Green LEDs at the end of each drone arm help the pilot to see the machine, and this window lets their light out and keeps spray off them. It sits in a notch in a cast wall 2.5 mm thick. Measured down from the casting's rim, the notch is 12.9 mm deep; it is 29.2 mm wide at its foot, widens by 3.5° a side toward the rim, and is closed there by a flat rubber gasket. Behind the wall, two posts leave 3.3 mm, which must also hold the LED board, 31 x 12 x 1.6 mm. Sun, pesticide mist, hose water, knocks and -10 to 50 °C are normal. The yearly number is 36,000.

The window must be clear to light and take knocks, so it is moulded in polycarbonate, tinted green to match the LEDs.

It is a shallow cup with 1.5 mm walls. The cup is 29 x 12.6 mm and enters the notch with 0.1 mm a side at the foot. It reaches 6 mm forward from the wall's inner face, so it stands 3.5 mm proud and can be seen from the side. Its front edges are rounded by 1.8 mm.

A flange 33 mm wide and 1.5 mm thick bears on the inside of the wall, so the lens can't fall outward. With the 1.6 mm board glued behind it, the stack is 3.1 mm and slips in front of the posts. The flange's top lies level with the rim, where the gasket presses on it. Adhesive seals the sides, where the notch widens, and the foot, where the cup stands 0.2 mm clear of the notch and the flange doesn't overlap the wall. The inside corners are fairly sharp, so it should be checked for stress cracks from the sprays.

CAD program (build123d, mm):

```python
"""Lens. z = 0 is the inner face of the cast wall and +z points out through the notch; +y points to the casting's rim, which lies at y = 6.4."""

from build123d import *

DOWN = (Align.CENTER, Align.CENTER, Align.MAX)
DRAFT = 1
LENS_W = 29
LENS_H = 12.6
LENS_OUT = 6
LENS_WALL = 1.5
LENS_FLANGE = 33

with BuildPart() as lens:
    Box(LENS_FLANGE, LENS_H + 0.2, LENS_WALL, align=DOWN)
    with BuildSketch():
        RectangleRounded(LENS_W, LENS_H, 2.5)
    extrude(amount=LENS_OUT, taper=2 * DRAFT)
    fillet(lens.edges().group_by(Axis.Z)[-1], 1.8)
    with BuildSketch(Plane.XY.offset(-LENS_WALL)):
        RectangleRounded(LENS_W - 2 * LENS_WALL, LENS_H - 2 * LENS_WALL, 1)
    extrude(amount=LENS_OUT, taper=2 * DRAFT, mode=Mode.SUBTRACT)

result = lens.part
```
